- Closes the top of a gripper's electronics room against splashes and draws heat from the motor driver below it. It comes off for access to the supply plug.
- Datum: the seat in the housing is z = 0, with z outwards.
- Seat: a round recess 76 mm across, cut off by flat notches at x = ±32 in which another part's lugs stand. The opening is 45 × 62 mm with R12 corners.
- Seal: a 1 mm rubber cord in a groove 0.75 mm deep in the seat, up to 2.75 mm outside the opening.
- Threads: M2.5 at (±28.2, ±19).
- Heat source: a soft pad, 24 × 20 mm and 3.5 thick, 5 W/m K, on a board at z = -2.9, centred at (2, -6).
- A cap comes down to z = 2.7 above.
- 500 a year.

This lid is also a heat spreader, so it is aluminium, with a flat underside for both the seal and the pad. The pad is squeezed from 3.5 to 2.9 mm and passes heat at about 0.0029 / (5 × 0.00047) = 1.2 K/W.

The cap leaves 2.7 mm of height. I make the lid 2.5 mm thick and countersink its screws so that nothing stands above it. Under each countersink about 1 mm of metal remains.

The outline is a 75.6 mm circle with flats 63.6 mm apart, which gives 0.2 mm of play all round in the recess and keeps it clear of the lugs. The screws lie outside the seal, so their threads are no leak path.

It is milled from 3 mm 6061 plate, taped down, because a plate this thin would bow in a vice.

CAD program (build123d, mm):

```python
"""Inner lid."""

from functools import cache
from build123d import *

CLEAR = {2: 2.2, 2.5: 2.9, 3: 3.4, 4: 4.5, 6: 6.6}
SUNK_HEAD = 2.24  # ISO 10642 head, in screw diameters
SUNK_BELOW = 0.1
LUG_X = 32
RECESS_R = 38
LID_T = 2.5
LID_PLAY = 0.2
LID_SCREWS = [(x, y) for x in (-28.2, 28.2) for y in (-19, 19)]
KEEP = Mode.INTERSECT


def facing_up(points, z):
    return [Pos(x, y, z) for x, y in points]


def sunk_d(size):
    """Mouth of a countersink."""
    return SUNK_HEAD * size + 2 * SUNK_BELOW


def flatted(d, across):
    """A circle with two flats, square to x."""
    with BuildSketch() as outline:
        Circle(d / 2)
        Rectangle(across, d + 2, mode=KEEP)
    return outline.sketch


def lid_outline():
    return flatted(2 * (RECESS_R - LID_PLAY), 2 * (LUG_X - LID_PLAY))


@cache
def make_inner_lid():
    with BuildPart() as lid:
        extrude(lid_outline(), LID_T)
        with Locations(facing_up(LID_SCREWS, LID_T)):
            CounterSinkHole(CLEAR[2.5] / 2, sunk_d(2.5) / 2, counter_sink_angle=90)
    return lid.part


result = make_inner_lid()
```
